Renewing the ink in a self-inking stamp means drawing out a felt pad, face down, and pushing in a fresh one. This part carries the pad.

Datum: the pad's back is at z = 0, its centre at x = y = 0, rear at positive y.

- Pad: 86.6 x 56 x 5 mm. The die presses it upward with 9 N at rest.
- It slides in from the rear on two steel walls, x = ±45.5 to ±46.5, top at z = -0.1, y = -27 to 27. Side room ends at x = ±46.7.
- Teeth of the housing stand on these walls from y = -23.3 to -21.7.
- Front stop: y = -29.55.
- Ribs above, 1 mm wide, underside at z = 1.6, at x = -34, -21, -8, 8 and 34. There is none at x = 21.
- Two lugs at the rear: x = ±25.5 to ±29.5, front face y = 32, underside z = 1.6.
- The rear opening reaches up to z = 3.9; the part may stand out to y = 40.
- It must click home, refuse to go in back to front, and keep ink off the fingers.
- 60,000 a year.

Clean fingers call for a closed pan with its grip outside the ink. It is moulded in ABS: a 1.5 mm floor with a 3.7 mm deep wall round the pad, which leaves 1.3 mm of felt standing out for the die.

Side flanges, 92.8 mm across, ride on the steel walls. They end at y = -20.9, short of the housing's teeth. The ribs above back the floor against the die's 9 N.

The grip is 30 mm wide and reaches y = 35, with a lip below for the finger. From each side of it runs a leaf 14 mm long, 3 wide and 1.5 thick, with a 0.9 mm pip. To pass a lug the leaf bends 0.8 mm, a strain of about 1.5 x 1.5 x 0.8/12.5² = 1.2 %. The pip's rear slope then bears on the lug and draws the tray against its front stop.

A ridge 1.5 mm high at x = 21 passes where there is no rib. Back to front, it meets the rib at x = -21. The mould gate is on the grip's free edge, away from everything that slides.

CAD program (CadQuery, mm):

```python
"""Pad tray. A closed pan; z = 0 is the face that the pad is bonded to."""

import cadquery as cq

PLAY = 0.2
WALL_X = 45.5
TOOTH_Y = -22.5
TOOTH_W = 1.6
PAD_W = 86.6
PAD_D = 56
TRAY_T = 1.5
TRAY_W = 92.8
TRAY_D = 59
TRAY_WALL = 3.7
TRAY_BODY = 2 * (WALL_X - 0.25)
GRIP_W = 30
LEAF_Y = 30.5
LEAF_W = 3
LEAF_L = 14
PIP = 0.9
KEY_X = 21  # the tray's ridge, which meets a rib of the roof if the tray is back to front
FLANGE_D = TRAY_D / 2 - TOOTH_Y - TOOTH_W


def rounded(width, depth, radius, height, y=0, taper=0):
    """A rectangle with round corners, centred on (0, y) and extruded from z = 0."""
    face = cq.Sketch().rect(width, depth).vertices().fillet(radius)
    return cq.Workplane("XY", origin=(0, y, 0)).placeSketch(face).extrude(height, taper=taper)


# flanges that ride on the steel walls, and end short of the housing's teeth
flanges = rounded(TRAY_W, FLANGE_D, 1.5, TRAY_T, y=(TRAY_D - FLANGE_D) / 2)
grip = rounded(GRIP_W, 11, 1.5, TRAY_T, y=TRAY_D / 2)
# a leaf to each side of the grip, outside the ink
leaves = cq.Workplane("XY", origin=(0, LEAF_Y, 0)).box(
    GRIP_W + 2 * LEAF_L, LEAF_W, TRAY_T, centered=(True, False, False)
)
plate = rounded(TRAY_BODY, TRAY_D, 1.5, TRAY_T).union(flanges).union(grip).union(leaves)

wall = rounded(TRAY_BODY, TRAY_D - 0.1, 2, -TRAY_WALL, taper=1)
pocket = rounded(PAD_W + PLAY, PAD_D + PLAY, 1, -TRAY_WALL, taper=-1)
grip_rib = (
    cq.Workplane("XY", origin=(0, TRAY_D / 2 + 4.5, 0))
    .slot2D(22, 1.6)
    .extrude(-TRAY_WALL, taper=1)
)

# their rear slopes draw the tray home
pip = (
    cq.Workplane("YZ", origin=(GRIP_W / 2 + LEAF_L, 0, 0))
    .polyline(
        [
            (LEAF_Y, TRAY_T),
            (LEAF_Y + 0.7, TRAY_T + PIP),
            (LEAF_Y + 0.85, TRAY_T + PIP),
            (LEAF_Y + 0.85 + PIP, TRAY_T),
        ]
    )
    .close()
    .extrude(-3)
)

key = cq.Workplane("XY", origin=(KEY_X, 0, TRAY_T)).box(
    1.6, TRAY_D, TRAY_T, centered=(True, True, False)
)

result = (
    plate.union(wall.cut(pocket))
    .union(grip_rib)
    .union(pip)
    .union(pip.mirror("YZ"))
    .union(key)
)
```
